The right eyecup of a pair of goggles needs a seal against brow, cheek and nose, comfortable for hours and soft at -30 °C. It must come off by hand for cleaning and stay on in a slipstream.

It mounts on the cup's rear edge, a 0.5 mm brass flange that turns outward and stands 1.3 mm beyond the wall, with a 1 mm radius in the corner. Seen from behind, the wall's end is about 83 mm wide and 63 mm high, some 255 mm round, and it bows back toward the temple on a 57 mm radius. On the wall's outside, a hinge leaf at the nose and two lugs at the temple start 1.75 mm ahead of the flange. Between the lugs a 1.5 mm slit, covered inside, parts wall and flange.

Take the eye's centre as datum: the wall's end is 40 mm away at the nose, 43 mm at the temple, 30 mm above and 33 mm below. Keep 15 mm clear all round the eye. Helmet and radio mask leave 90 mm of height in all. Sweat, rain, sunlight. 30,000 a year, plus the mirrored left.

Cold, sunlight and sweat suit EPDM rubber, compression-moulded in one piece. It holds by its own stretch, so there is no glue to clean off.

On the cup side a lip closes over the flange and grips the wall for 1.6 mm ahead of it. It is moulded 0.3 mm tight all round. Passing the flange takes 1.6 mm a side, about 10 mm in 255, or 4% of stretch, which hands can manage.

On the face side a web spreads both ways. Outward it reaches 7.5 mm at the brow and 9.8 mm at the cheek, but under 4 mm beside the nose, where there is no room. The outer edge sweeps 6 mm toward the face, so it touches first and gives. Inward it reaches 8.5 to 16 mm, most at the nose, where the face falls away from the cup. About 18 mm stays clear above the eye.

Overall height is 81 mm.

CAD program (FreeCAD, mm):

```python
"""Right cushion. The origin is on the lens cylinder's axis, with X toward the temple, Y up and Z forward out of the cup; the eye's centre is at X 9, Y -8."""

import FreeCAD as App
import Part
from FreeCAD import Vector
from math import cos, radians, sin

LENS_R = 56.8
CUP_T, CUP_DEPTH, CUP_ANGLE = 0.5, 13.5, 27
LEDGE, LEDGE_GAIN = 0.6, 0.4  # the wall steps in behind the lens, further where it flares, and seats the glass against a blow
FLANGE_R, FLANGE_W = 1, 1.8  # rear flange under the cushion's lip
NOSE_FLAT, TEMPLE_FLAT, TEMPLE_Z = 4.7, 8.5, 1.8  # flat seats for the hinge leaf and the lugs
SQUEEZE = 0.3  # the cushion's lip is drawn free, so far into the cup's wall
BROW = [(-4.5, NOSE_FLAT, 1, 3.6, 16), (-1.2, 8.5, 2, 3.6, 15.5), (8.5, 12.5, 3.6, 5.2, 14), (20, 16, 4.2, 6.5, 13.5), (35, 18, 4.3, 7.5, 12.5),
        (50, 18, 4, 7.2, 12.5), (65, 16.8, 3.6, 6.2, 12.5), (79.5, 14, 3.6, 5, 12), (85, TEMPLE_Z + TEMPLE_FLAT, 4, 4.5, 11.5)]
CHEEK = [(85, TEMPLE_Z - TEMPLE_FLAT, 4, 4.5, 10.5), (81, -13.5, 3.7, 5.6, 9.5), (71.5, -21.5, 3.4, 7, 8.5), (57, -30.3, 3.4, 8.5, 9), (42, -36, 3.3, 9.5, 11.5),
         (28, -37.6, 3.2, 9.8, 13), (16, -34.5, 2.2, 7.8, 12.5), (8, -28, 1, 5, 12.5), (4.5, -23, 0.7, 3.8, 15.5), (1.5, -17.5, 0.6, 3.3, 14.5),
         (-2.5, -10.5, 0.8, 3.4, 15), (-4.5, -NOSE_FLAT, 1, 3.6, 16)]
EYE = (9, -8)  # the eye's centre, which the inner lip reaches toward
PAD_GRIP, PAD_SWEEP, PAD_EDGE, PAD_T = 1.6, 6, 1.8, 2.6  # lip before the flange, set-back and thickness of the edges, web


def spline(p, k, start, end):
    """The smooth cubic through the points p at the parameters k, with the derivatives start and end at its ends."""
    h = [b - a for a, b in zip(k, k[1:])]
    chords = [(b - a) * (1 / step) for a, b, step in zip(p, p[1:], h)]

    # derivatives at the points, from equal curvature on both sides of each
    rows = [(start, 0)]
    for i in range(1, len(p) - 1):
        value, factor = rows[-1]
        pivot = 2 * (h[i - 1] + h[i]) - h[i] * factor
        right = (chords[i - 1] * h[i] + chords[i] * h[i - 1]) * 3 - value * h[i]
        rows.append((right * (1 / pivot), h[i - 1] / pivot))
    slopes = [end]
    for value, factor in reversed(rows):
        slopes = [value - slopes[0] * factor] + slopes

    poles = [p[0], p[0] + start * (h[0] / 3)]
    for i in range(1, len(p) - 1):
        poles.append(p[i] + (slopes[i] * (h[i - 1] + h[i]) + (slopes[i + 1] - chords[i] * 3) * h[i - 1]) * (1 / 3))
    poles += [p[-1] - end * (h[-1] / 3), p[-1]]
    curve = Part.BSplineCurve()
    curve.buildFromPolesMultsKnots(poles, [4] + [1] * (len(p) - 2) + [4], k, False, 3)
    return curve


def curves(points):
    """The splines along the brow and the cheek, tangent to the straights at the temple and at the nose."""
    n = len(BROW)
    temple, nose = (points[n] - points[n - 1]).normalize(), (points[0] - points[-1]).normalize()

    def curve(p, k, start, end):
        return spline(p, k, start * ((p[1] - p[0]).Length / (k[1] - k[0])), end * ((p[-1] - p[-2]).Length / (k[-1] - k[-2])))

    return curve(points[:n], KNOTS[:n], nose, temple), curve(points[n:], KNOTS[n:], temple, nose)


def loop(points):
    """A closed line through a point for each row of BROW and CHEEK, straight at the temple and at the nose."""
    n = len(BROW)
    brow, cheek = curves(points)
    temple, nose = Part.LineSegment(points[n - 1], points[n]), Part.LineSegment(points[-1], points[0])
    return Part.Wire([c.toShape() for c in (brow, temple, cheek, nose)])


def directions(points):
    """The loop's direction at each of its points."""
    brow, cheek = curves(points)
    return [(brow if i < len(BROW) else cheek).getD1(k)[1].normalize() for i, k in enumerate(KNOTS)]


def on_lens(angle, height):
    a = radians(angle - CUP_ANGLE)
    return Vector(LENS_R * sin(a), height, LENS_R * cos(a))


def across(point, along, forward):
    """The plane square to a line at a point, as its origin and axes: x out of the cup, y forward."""
    x = forward.cross(along).normalize()
    return point, x, along.cross(x)


def stations():
    """For each row, the section plane at the wall's rear, and the reach of the cushion's wing and lip."""
    rows = BROW + CHEEK
    ledges = [LEDGE + LEDGE_GAIN * row[2] for row in rows]
    back = [p + across(p, along, Vector(0, 0, 1))[1] * (row[2] + ledge) - Vector(0, 0, CUP_DEPTH)
            for p, along, row, ledge in zip(RIM, directions(RIM), rows, ledges)]
    result = []
    for p, q, along, row, ledge in zip(RIM, back, directions(back), rows, ledges):
        origin, x, y = across(q, along, p - q)
        result.append(((origin - x * ledge, x, y), row[3], row[4]))
    return result


RIM = [on_lens(*row[:2]) for row in BROW + CHEEK]
KNOTS = [sum((b - a).Length for a, b in zip(RIM[:k], RIM[1:k + 1])) for k in range(len(RIM))]


def spot(plane, x, y):
    origin, x_dir, y_dir = plane
    return origin + x_dir * x + y_dir * y


def arc(plane, centre, radius, start, end):
    return Part.Arc(*(spot(plane, centre[0] + radius * cos(radians(a)), centre[1] + radius * sin(radians(a)))
                      for a in (start, (start + end) / 2, end)))


def bezier(poles):
    curve = Part.BezierCurve()
    curve.setPoles(poles)
    return curve


def divide(curve, steps):
    """The curve's two ends and the points between them that divide its length into equal steps."""
    first, last = curve.FirstParameter, curve.LastParameter
    inner = [curve.parameterAtDistance(curve.length() * k / steps, first) for k in range(1, steps)]
    return [curve.value(u) for u in [first] + inner + [last]]


def skin(sections):
    """The faces that a section sweeps as it is carried round the rim."""
    faces = []
    for edges in zip(*sections):
        steps = 1 if isinstance(edges[0], Part.LineSegment) else 8
        wires = [loop(points) for points in zip(*(divide(e, steps) for e in edges))]
        faces += Part.makeLoft(wires, False, False, False, 8).Faces
    return faces


def cushion_section(rear, wing_reach, lip_reach):
    """The cushion's closed section: the side toward the cup from its outer edge to its inner, then back along the side toward the face."""
    back, q, x_dir = Vector(0, 0, -1), rear[0], rear[1]
    out = Vector(x_dir.x, x_dir.y, 0).normalize()
    inward = Vector(EYE[0] - q.x, EYE[1] - q.y, 0).normalize()
    wing, lip = q + out * wing_reach + back * PAD_SWEEP, q + inward * lip_reach + back * (PAD_T + 0.5)
    top, seat = spot(rear, CUP_T - SQUEEZE, CUP_T + PAD_GRIP), spot(rear, -1, 0)
    grip = (FLANGE_R + CUP_T - SQUEEZE, FLANGE_R + CUP_T)
    flange_front, flange_rear = spot(rear, FLANGE_W + 0.2, CUP_T), spot(rear, FLANGE_W + 0.2, 0)
    web = q + back * (PAD_T * 1.5)
    return [
        bezier([wing, wing - back * PAD_EDGE, q + out * (FLANGE_W + 2.2) - back * 1.5,
                spot(rear, FLANGE_W + 1.4, CUP_T + PAD_GRIP), top]),
        Part.LineSegment(top, spot(rear, grip[0] - FLANGE_R, grip[1])),
        arc(rear, grip, FLANGE_R, 180, 270),
        Part.LineSegment(spot(rear, grip[0], grip[1] - FLANGE_R), flange_front),
        Part.LineSegment(flange_front, flange_rear),
        Part.LineSegment(flange_rear, seat),
        bezier([seat, seat + inward * 3, lip - back * (PAD_EDGE * 0.7), lip]),
        bezier([lip, lip + back * PAD_EDGE, q + back * (PAD_T * 1.1) + inward * 4, web]),
        bezier([web, wing + back * PAD_EDGE - out * 2, wing + back * PAD_EDGE, wing]),
    ]


def make_cushion():
    faces = Part.makeCompound(skin([cushion_section(*station) for station in stations()]))
    faces.sewShape()
    return Part.makeSolid(faces.Shells[0])


result = make_cushion()
Part.show(result)
```
